The open lower end of a motor's rotor needs a closing ring that supports the magnets from below. Take the lower end face of the rotor's steel ring as zero.

The steel ring has a 16 mm bore and is 17.6 mm across. Twelve magnets of alternating polarity line it, from radius 6.7 to 7.98 mm, and their lower ends must sit at +0.6 mm. Inside them stands a fixed stator 13 mm across. The motor's fixed base lies at −0.9 mm and must never be touched. The part turns with the rotor at up to 37,700 rpm and carries no other load. It must not bridge the magnets' poles. 12,000 a year.

A magnetic ring would lead flux from pole to pole across the magnets' ends, so this one is aluminium, which is also light.

It has two steps. The flange is 17.6 mm across, flush with the steel ring, and 0.6 mm thick, which leaves 0.3 mm above the fixed base. The spigot is 15.96 mm across, a close fit with room for adhesive, and 0.6 mm high. The magnets stand on its end.

The 14.8 mm bore leaves 0.9 mm a side to the stator and still puts a 0.58 mm ledge under the magnets. Walls this thin and round are turned from tube, then anodised all over.

The part in build123d (millimetres):

```python
"""Magnet lip. Closes the bell's open end under the magnets."""

from build123d import *

CAN_D = 17.6
CAN_BORE = 16
LIP_BORE, LIP_T, LIP_SPIGOT = 14.8, 0.6, 0.6
GLUE = 0.04


def rounded(corners):
    """A face through (u, v, radius) corners."""
    with BuildSketch(mode=Mode.PRIVATE) as sketch:
        with BuildLine():
            Polyline(*[c[:2] for c in corners], close=True)
        make_face()
        for u, v, r in corners:
            if r:
                fillet(sketch.vertices().sort_by_distance((u, v, 0))[0], r)
    face = sketch.face()
    return face if face.normal_at().Z > 0 else -face


def turned(points, mode=Mode.ADD):
    """Revolves an (r, z) outline about z."""
    with BuildSketch(Plane.XZ) as sketch:
        add(rounded([(*p, 0)[:3] for p in points]))
    revolve(sketch.sketch, Axis.Z, mode=mode)


LIP_OUTSIDE = [((CAN_BORE - GLUE) / 2, LIP_SPIGOT), ((CAN_BORE - GLUE) / 2, 0), (CAN_D / 2, 0), (CAN_D / 2, -LIP_T)]

with BuildPart() as lip:
    turned([*LIP_OUTSIDE, (LIP_BORE / 2, -LIP_T), (LIP_BORE / 2, LIP_SPIGOT)])

result = lip.part
```
